The hood of a mobile robot is a thin sheet shell with a flat rim on top. At each corner a support stands between the rim and the frame, so that people can lean on it.

- Frame plate below and rim above are parallel, 231 mm apart.
- Both have a 6.6 mm hole for an M6 screw on the support's axis. The lower screw comes from below, and the upper one also clamps a corner cover. They reach 11 mm and 10 mm into the support.
- An ultrasonic sensor behind the hood's corner comes within 12.4 mm of the axis.
- Load: someone leaning on the hood, 250 N straight down on each support.
- The hood comes off for repairs, so the upper screw is undone now and then.
- Dry inside, though wash water may find its way in.
- Yearly need: 200.

A round bar with a thread in each end does all this. I use drawn 6061 aluminium, 16 mm across, faced to 231 mm on the lathe and tapped there, so the threads are square to the faces and the column stands upright. It needs no coating, as bare aluminium doesn't rust if water gets in.

The load hardly matters. Two hundred and fifty newtons on the tapped section is less than 2 MPa, and a bar this long and thick buckles only above 40 kN. The diameter comes from the thread and the neighbour instead: 16 mm leaves 5 mm of metal round an M6 screw and a broad foot on the plate, and still stands 4.4 mm clear of the sensor.

Each thread is 16 mm deep, because the upper screw is undone for repairs and aluminium threads wear. That screw holds by only 10 mm of it, 1.7 diameters, which is enough for M6 in this alloy. Once those turns are worn, a screw 5 mm longer finds fresh ones below them. The drilled hole goes 3 mm deeper for the tap. Both ends are alike, so the column can't be fitted upside down.

CAD program (FreeCAD, mm):

```python
"""Corner column."""

import FreeCAD as App
import Part
from FreeCAD import Vector

UP = Vector(0, 0, 1)
DOWN = Vector(0, 0, -1)
PITCH = {3: 0.5, 4: 0.7, 5: 0.8, 6: 1, 8: 1.25, 10: 1.5, 12: 1, 16: 1, 19: 1, 22: 1}
TAP_DRILL = {3: 2.5, 4: 3.3, 5: 4.2, 6: 5, 8: 6.8, 10: 8.5, 12: 11}
LEAD_IN = 0.5
END_THREAD = 16
BODY_BOTTOM = 86
BODY_TOP = 328
LEDGE_T = 6
COLUMN_D = 16
SILL_T = 5
SILL_Z = BODY_BOTTOM + SILL_T


def drill(shape, places, d, depth):
    return shape.cut([Part.makeCylinder(d / 2, depth, point, way) for point, way in places])


def tap_blind(shape, places, thread, depth):
    """A blind thread, drilled three pitches deeper."""
    shape = drill(shape, places, thread, depth)
    return drill(shape, places, TAP_DRILL[thread], depth + 3 * PITCH[thread])


def make_corner_column():
    length = BODY_TOP - LEDGE_T - SILL_Z
    column = Part.makeCylinder(COLUMN_D / 2, length)
    rims = [e for e in column.Edges if isinstance(e.Curve, Part.Circle)]
    column = column.makeChamfer(LEAD_IN, rims)
    column = tap_blind(column, [(Vector(0, 0, 0), UP), (Vector(0, 0, length), DOWN)], 6, END_THREAD)
    return column.removeSplitter()


result = make_corner_column()
Part.show(result)
```
